An aileron for a drone that cruises at 22 m/s. It swings 33° up and 27° down.

Set the datum on the hinge line, at the aileron's middle. The wing's rear spar ends 1 mm ahead of the hinge line. Four bought pin hinges sit at ±80 and ±240 mm, each with a 3 mm shank that goes 12 mm into the aileron. The fixed trailing edge ends 270 mm inboard, and the wing tip begins 269 mm outboard.

The wing's faces meet at 13.3° in a sharp edge 49 mm behind the hinge line, and the aileron must continue them. A control horn stands under the middle, held by two M2 screws right through, 10 mm apart and 19 mm behind the hinge line. Full air pressure on the surface makes about 0.15 N·m at the hinge. It must be light, as its weight hangs behind the hinge. Ten a year, outdoors.

The section is the same all along, so a sawn strip does the job without ribs or skins. Cedar is light: about 250 mm² of section over 535 mm comes to some 50 g. Solid wood also holds the hinges and the horn's screws anywhere along the length. It is painted against damp.

At 535 mm long it clears both ends by more than 1 mm. The sharp edge would chip, so I stop the wedge 5 mm short of it, where it is still 1.2 mm thick.

The nose decides whether it can move. Left square, its upper corner would swing about 3 mm forward at 33° and hit the spar. I bevel both sides at about 41°, more than the largest throw. The full thickness of 10.4 mm then begins 4.3 mm behind the hinge line, and nothing touches.

The hinge holes are 3.1 mm and 13 mm deep, which leaves room for glue round and behind the shank. The horn's holes are 2.2 mm.

CAD program (FreeCAD, mm):

```python
"""Aileron."""

import math
import FreeCAD as App
import Part
from FreeCAD import Vector

M2_CLEAR = 2.2
# corners are (part of chord, height in chords, outer radius), from below round the nose
WING_SECTION = [(0.17, 0, 120), (-0.02, 0.018, 5.6), (0.07, 0.097, 18), (0.17, 0.123, 55), (0.29, 0.13, 130), (0.42, 0.124, 160), (0.58, 0.099, 200)]
WING_ROOT, WING_TIP, WING_SWEEP = 340, 146, 124
TAPER_SPAN = 1190
FLAP, BLUNT = 50, 5  # distances of the rear spar and of the real trailing edge from the section's sharp end
AILERON_SPAN = (610, 1147)
AILERON_HINGES = (-240, -80, 80, 240)
HINGE_SHANK = 12
HINGE_GAP = 1
HINGE_HOLE = 3.1
BEVEL = 38  # reckoned on the thickness at the nose; the wedge thins behind it, so the bevel comes out at about 41 degrees
HORN_SCREWS = [(-5, 19), (5, 19)]
HORN_PLATE_TOP = 8.7
AILERON_LENGTH = AILERON_SPAN[1] - AILERON_SPAN[0] - 2
X = Vector(1, 0, 0)
Y = Vector(0, 1, 0)


def tan(degrees):
    return math.tan(math.radians(degrees))


def point(x, u, v=0):
    """A point of the wing: x runs out along the span, y aft, z through its thickness."""
    chord = WING_ROOT + (WING_TIP - WING_ROOT) * x / TAPER_SPAN
    return Vector(x, WING_SWEEP * x / TAPER_SPAN + u * chord, v * chord)


def normal(a, b):
    """The outward normal of the skin between two corners."""
    ruling = point(TAPER_SPAN, *a) - point(0, *a)
    return ruling.cross(point(0, *b) - point(0, *a)).normalize()


# half the angle between the lower and upper faces at the sharp end
lower = normal((1, 0), WING_SECTION[0][:2])
upper = normal(WING_SECTION[-1][:2], (1, 0))
WEDGE = math.degrees(upper.getAngle(lower * -1)) / 2


def half_thick(back):
    return back * tan(WEDGE)


def strip(*corners):
    """An even section about the hinge, from (distance from the sharp end, half thickness) corners."""
    side = [(round(FLAP - HINGE_GAP - back, 2), round(half, 2)) for back, half in corners]
    return [(y, -z) for y, z in side] + side[::-1]


def surface():
    nose = FLAP - HINGE_GAP - 0.3
    shoulder = nose - (half_thick(nose) - 0.5) * tan(BEVEL)
    return strip((nose, 0.5), (shoulder, half_thick(shoulder)), (BLUNT, half_thick(BLUNT)))


def hinged_strip(outline, start, end, hinges, depth):
    """A strip of one section along a hinge line, drilled for the hinges' shanks."""
    points = [Vector(start, y, z) for y, z in outline]
    piece = Part.Face(Part.makePolygon(points + points[:1])).extrude(X * (end - start))
    return piece.cut([Part.makeCylinder(HINGE_HOLE / 2, depth, Vector(x, 0, 0), Y) for x in hinges])


def horn_holes():
    """Screw holes square to the underside, where a horn stands."""
    out = Vector(0, tan(WEDGE), -1).normalize()
    aft = Vector(0, -out.z, out.y)
    foot = out * (out.y * (FLAP - HINGE_GAP))
    # each starts 1 mm clear of the underside
    return [Part.makeCylinder(M2_CLEAR / 2, HORN_PLATE_TOP + 1, foot - X * x + aft * y + out, out * -1) for x, y in HORN_SCREWS]


def make_aileron():
    piece = hinged_strip(surface(), -AILERON_LENGTH / 2, AILERON_LENGTH / 2, AILERON_HINGES, HINGE_SHANK + 1)
    return piece.cut(horn_holes())


result = make_aileron()
Part.show(result)
```
